- Job: stand upright beside the camera mount of a quadcopter and shield it from side knocks.
- Datum: y along the body from the frame centre, nose at negative y; z up from the underside of the upper plate.
- The upper plate has a slot for a 7 mm long tab at y = -140.5. The lower plate's top face is at z = -21, with a slot for a 14 mm tab at y = -137. Both plates are 1.5 mm thick, both slots 1.6 mm wide.
- At this place the lower plate's front edge is at y = -149.7.
- The camera mount reaches forward to y = -177, with its underside at z = -24. Shield at least 20 mm below that.
- Knocks come from grass, gravel and handling; no force is set.
- 600 a year.

An L-shaped sheet does this: one limb is held between the plates, and the other hangs ahead of the lower plate. I rout it from 1.5 mm carbon-fibre phenolic laminate to suit the slots.

The held limb is 21 mm high and runs back to y = -126. The hanging one is 26.5 mm wide, starts 1.3 mm ahead of the lower plate's edge and reaches z = -46, which is 22 mm below the camera mount. A knock there levers on the lower slot, so the lower tab is 14 mm long and the upper one 7 mm. Both have relieved roots and chamfered tips.

Four upright slots, 37 x 2.6 mm, lighten the hanging limb; three 2 mm holes stand between them. The strips between paired slots are only 1.8 mm wide and would break first in a hard knock.

The part in FreeCAD (millimetres):

```python
"""Nose plate. x along the body, y up from the top plate's underside."""

import FreeCAD as App
import Part
from FreeCAD import Vector

SHEET = 1.5
GAP = 21  # between the main plates
WINDOW_R = 1.1
RELIEF_D = 2.2  # at a tab's root
EDGE_BREAK = 0.3
NOSE_FRONT, NOSE_BACK, NOSE_TAIL, NOSE_H = -177.5, -151, -126, 46
NOSE_TAB_Y, NOSE_TAB_L = -140.5, 7
NOSE_FOOT_Y, NOSE_FOOT_L = -137, 14  # the lower tab takes a knock
NOSE_SLOTS, NOSE_SLOT_L, NOSE_SLOT_W = (-9.4, -5, 5, 9.4), 37, 2.6  # from the middle of the hanging part
NOSE_HOLES, NOSE_HOLE_PITCH, NOSE_HOLE_D, NOSE_HOLE_Z = 3, 14, 2, -25


def tab(place, length, edge, way):
    """A tab with a lead-in on the edge at that y, pointing that way, and the reliefs beside its root.

    Gives the start point, the edges and the end point, counterclockwise round the plate."""
    def point(along, out):
        return Vector(place - way * along, edge + way * out, 0)

    half = length / 2
    middle_of_relief = half + RELIEF_D / 2
    start, end = point(-half - RELIEF_D, 0), point(half + RELIEF_D, 0)
    lug = Part.makePolygon([
        point(-half, 0),
        point(-half, SHEET - EDGE_BREAK),
        point(-half + EDGE_BREAK, SHEET),
        point(half - EDGE_BREAK, SHEET),
        point(half, SHEET - EDGE_BREAK),
        point(half, 0),
    ])
    before = Part.Arc(start, point(-middle_of_relief, -RELIEF_D / 2), point(-half, 0)).toShape()
    after = Part.Arc(point(half, 0), point(middle_of_relief, -RELIEF_D / 2), end).toShape()
    return start, [before] + lug.Edges + [after], end


def slot(x, y, length, width):
    """A cutter for a slot along y, centred on x, y."""
    r = width / 2
    top, bottom = y + length / 2 - r, y - length / 2 + r
    a, b = Vector(x + r, bottom, 0), Vector(x + r, top, 0)
    c, d = Vector(x - r, top, 0), Vector(x - r, bottom, 0)
    wire = Part.Wire([
        Part.LineSegment(a, b).toShape(),
        Part.Arc(b, Vector(x, top + r, 0), c).toShape(),
        Part.LineSegment(c, d).toShape(),
        Part.Arc(d, Vector(x, bottom - r, 0), a).toShape(),
    ])
    cutter = Part.Face(wire).extrude(Vector(0, 0, SHEET + 2))
    return cutter.translated(Vector(0, 0, -1))


middle = (NOSE_FRONT + NOSE_BACK) / 2
corners = [Vector(x, y, 0) for x, y in (
    (NOSE_FRONT, 0), (NOSE_FRONT, -NOSE_H), (NOSE_BACK, -NOSE_H),
    (NOSE_BACK, -GAP), (NOSE_TAIL, -GAP), (NOSE_TAIL, 0),
)]
foot_start, foot, foot_end = tab(NOSE_FOOT_Y, NOSE_FOOT_L, -GAP, -1)
top_start, top, top_end = tab(NOSE_TAB_Y, NOSE_TAB_L, 0, 1)
outline = Part.Wire(
    Part.makePolygon(corners[:4] + [foot_start]).Edges
    + foot
    + Part.makePolygon([foot_end] + corners[4:] + [top_start]).Edges
    + top
    + [Part.LineSegment(top_end, corners[0]).toShape()]
)
plate = Part.Face(outline).extrude(Vector(0, 0, SHEET))

corner_middles = [c + Vector(0, 0, SHEET / 2) for c in corners]
corner_edges = [e for e in plate.Edges if any(e.CenterOfMass.distanceToPoint(m) < 0.001 for m in corner_middles)]
plate = plate.makeFillet(WINDOW_R, corner_edges)

cutters = [slot(middle + x, -NOSE_H / 2, NOSE_SLOT_L, NOSE_SLOT_W) for x in NOSE_SLOTS]
for i in range(NOSE_HOLES):
    y = NOSE_HOLE_Z + (i - (NOSE_HOLES - 1) / 2) * NOSE_HOLE_PITCH
    cutters.append(Part.makeCylinder(NOSE_HOLE_D / 2, SHEET + 2, Vector(middle, y, -1)))

result = plate.cut(cutters)
Part.show(result)
```
